In a hand exerciser, two levers swing a bar in front of the fingers. Four finger links are clamped to it and take their angle from it. x is measured from the middle of the hand.

- Levers: each holds the bar in an open channel 6.1 mm wide and 6 mm deep, from x −55.5 to −42.5 and from 45 to 59. An M2 thread in the floor of each lies at x −46.5 and 50.5.
- Clamps: square holes of 6.15 mm. They slide along the bar by hand between the channels and must not turn on it.
- The bar comes out again whenever a link is changed.
- Loads: 42 N anywhere between the levers, or a twist of 1.0 N m from one link.
- It is seen and touched, so nothing may stand proud.
- 1,000 a year.

Clamps that slide but must not turn call for a plain square bar, 6 mm across. It fills both channels and ends flush with their outer ends, so it is 114.5 mm long.

Bending is mild. With 42 N in the middle of the 87.5 mm between the channels, the moment is 42 x 87.5 / 4 = 919 N mm. The section modulus is 36 mm³, which gives 26 MPa. A twist of 1.0 N m gives 1,000 / (0.208 x 216) = 22 MPa. Aluminium 6061-T6 bears both easily and weighs 11 g, where steel would weigh three times as much on moving levers.

The channel walls take the twist, so one M2 screw at each end only has to hold the bar down. Both holes are 2.2 mm and countersunk, which keeps the heads flush with the top face.

Drawn square bar is sawn to length, drilled in a jig and anodised. The drawn faces serve as the sliding faces, so nothing needs milling.

The model, in CadQuery:

```python
"""Crossbar."""

import cadquery as cq

LEFT, RIGHT = -1, 1
LEVER_OUT = 55.5
M2_PASS_D = 2.2
M2_SUNK_D = 4.5
SADDLES = {LEFT: (-LEVER_OUT, -42.5), RIGHT: (45, 59)}  # x of the ends of the channels that take the bar
BAR_SCREWS = (-46.5, 50.5)
BAR, BAR_FROM, BAR_TO = 6, SADDLES[LEFT][0], SADDLES[RIGHT][1]

result = (
    cq.Workplane("XY", origin=(BAR_FROM, 0, 0))
    .box(BAR_TO - BAR_FROM, BAR, BAR, centered=(False, True, True))
    .faces(">Z")
    .workplane(origin=(0, 0, 0))
    .pushPoints([(x, 0) for x in BAR_SCREWS])
    .cskHole(M2_PASS_D, M2_SUNK_D, 90)
)
```
